A shuttle drags one end of a cable chain along with it. This part links the two.

Datum: the vertical rear edge of the shuttle's plate, 6 mm thick, at mid-thickness.

- The edge has two M3 threads, 16 mm apart.
- The chain's end piece lies flat, with its underside 13 mm above the datum. It is 16.5 mm wide, and its centreline runs parallel to the edge, 15.5 mm behind it. Two M3 screws, 5 mm long, come down through its 2 mm floor on that line, 9 mm apart and centred on the threads in the edge.
- A floating table moves lengthwise above the plate, 0.5 mm inside the edge. Nothing may reach over it.
- The chain pulls with about 10 N along the edge, reversing at 2 Hz.
- Moving weight counts at 8 g.
- Quantity: one a year.

The two faces to be joined are square to each other and the load is only 10 N, so a bent angle does the job. I cut it from 3 mm 5052-H32, an aluminium that bends without cracking. The inner radius is 3 mm, equal to the thickness.

The upright leg lies against the plate's edge and hangs 18 mm from the top face. Its two 3.4 mm holes sit 13 mm down, which puts the top exactly under the chain. Because the leg starts at the edge and the other leg points away from it, the floating table passes freely.

The level leg reaches 24 mm out and so carries the chain's full width, which ends at 15.5 + 8.25 = 23.75 mm. It is tapped M3 in two places. The 5 mm screws lose 2 mm in the chain's floor and fill the 3 mm thread without sticking out below. The width is 25 mm.

CAD program (CadQuery, mm):

```python
"""Tow bracket.

The origin is on its top face, in the plane of the plate's edge and midway between the edge's two threads:
13 mm above the brief's datum. x runs along the edge, y to the rear and z up.
"""

import cadquery as cq

SIDES = (1, -1)
CLEARANCE = {2: 2.4, 2.5: 2.7, 3: 3.4, 4: 4.5, 5: 5.5, 6: 6.6}
PROFILE = 40
DECK_T = 5
BASE_PAD = (100, 30, 2)
FRAME_TOP = BASE_PAD[2] + PROFILE
DECK_Z = FRAME_TOP + DECK_T
RAIL_H = 31
RAIL_Z = DECK_Z + RAIL_H
CARRIAGE_W = 75
CARRIAGE_T = 6
BLOCK_ABOVE = 9
CARRIAGE_Z = RAIL_Z + BLOCK_ABOVE
LINK_H = 15
CHAIN_R = 28
CHAIN_Y = 53
CHAIN_END = -42
CHAIN_LOW = DECK_Z + LINK_H / 2
CHAIN_HIGH = CHAIN_LOW + 2 * CHAIN_R
CHAIN_HOLES = (10, 19)
TOW_X, TOW_W, TOW_T, TOW_OUT, TOW_DOWN, TOW_PITCH = -27.5, 25, 3, 24, 18, 16
TOW_Z = CHAIN_HIGH - LINK_H / 2
TOW_DROP = TOW_Z - CARRIAGE_Z - CARRIAGE_T / 2

TOW_THREADS = [(CHAIN_END + x - TOW_X, CHAIN_Y - CARRIAGE_W / 2) for x in CHAIN_HOLES]

bracket = (
    cq.Workplane("YZ")
    .polyline([(0, 0), (0, -TOW_DOWN), (TOW_T, -TOW_DOWN), (TOW_T, -TOW_T), (TOW_OUT, -TOW_T), (TOW_OUT, 0)])
    .close()
    .extrude(TOW_W / 2, both=True)
    .edges(cq.selectors.NearestToPointSelector((0, TOW_T, -TOW_T)))
    .fillet(TOW_T)
    .edges(cq.selectors.NearestToPointSelector((0, 0, 0)))
    .fillet(2 * TOW_T)
)
bracket = (
    bracket.copyWorkplane(cq.Workplane("XZ"))
    .pushPoints([(s * TOW_PITCH / 2, -TOW_DROP) for s in SIDES])
    .hole(CLEARANCE[3], TOW_T)
)
bracket = bracket.copyWorkplane(cq.Workplane("XY")).pushPoints(TOW_THREADS).hole(3, TOW_T)

result = bracket
```
